Needed: the passive link of a parallelogram lift, two per crawler, 600 a year. It keeps the camera head level while other bars raise it through 55 degrees.

Both its pivots are fixed journals, 9.96 mm in diameter and 7.3 mm long, 340 mm apart. They begin 59 mm from the crawler's middle. Gas-spring caps reach out to 58.2 mm, and the wheels' tyres begin at 71 mm; when folded, the link passes beside the tyres.

The head weighs about 4 kg. With its weight taken 150 mm ahead of the pivots and the links 24 mm apart when folded, the push along this link is 245 N. Let one link carry it. No grease, and sewage everywhere.

The link only carries a push between two pins, so a plain flat bar will do. I mill it from 6061 flat stock and anodise it.

Thickness comes from the space. At 7 mm it runs on the 7.3 mm journals with 0.3 mm of play, and stays about 5 mm inside the tyres. Buckling sideways is the check to make: with 20 mm as the least depth, 20 x 7³ / 12 = 572 mm⁴, and the bar holds about 3,400 N over 340 mm. The load is 245 N.

Each end has a 12 mm bore for a PTFE-lined bush, which needs no grease. The bush sees 245 / (10 x 7) = 3.5 MPa. Round the bores, 4 mm of metal remains at the crawler's end and 6 mm at the head's. The outer edges are chamfered 1 mm.

CAD program (CadQuery, mm):

```python
"""Lower bar. Its origin is on the axis of the crawler's pivot, in one face of the bar; x runs to the head's pivot, and y is up when the lift is folded."""

import cadquery as cq

LEAD_IN = 0.5
BAR_L = 340
BAR_T = 7
BAR_END = 12
BAR_BEVEL = 1

outline = (
    cq.Sketch()
    .polygon([(0, -10), (BAR_L, -BAR_END), (BAR_L, BAR_END), (110, 15), (55, 15), (30, 10), (0, 10), (0, -10)])
    .vertices(cq.selectors.NearestToPointSelector((110, 15, 0)))
    .fillet(40)
    .reset()
    .vertices(cq.selectors.NearestToPointSelector((55, 15, 0)))
    .fillet(20)
    .reset()
    .vertices(cq.selectors.NearestToPointSelector((30, 10, 0)))
    .fillet(20)
    .reset()
    .push([(0, 0)])
    .circle(10)
    .reset()
    .push([(BAR_L, 0)])
    .circle(BAR_END)
    .reset()
    .clean()
)

bar = (
    cq.Workplane("XY")
    .placeSketch(outline)
    .extrude(BAR_T)
    .faces("|Z")
    .edges()
    .chamfer(BAR_BEVEL)
    .faces(">Z")
    .workplane(origin=(0, 0, BAR_T))
    .pushPoints([(0, 0), (BAR_L, 0)])
    .cskHole(12, 12 + 2 * LEAD_IN, 90)
)

result = bar
```
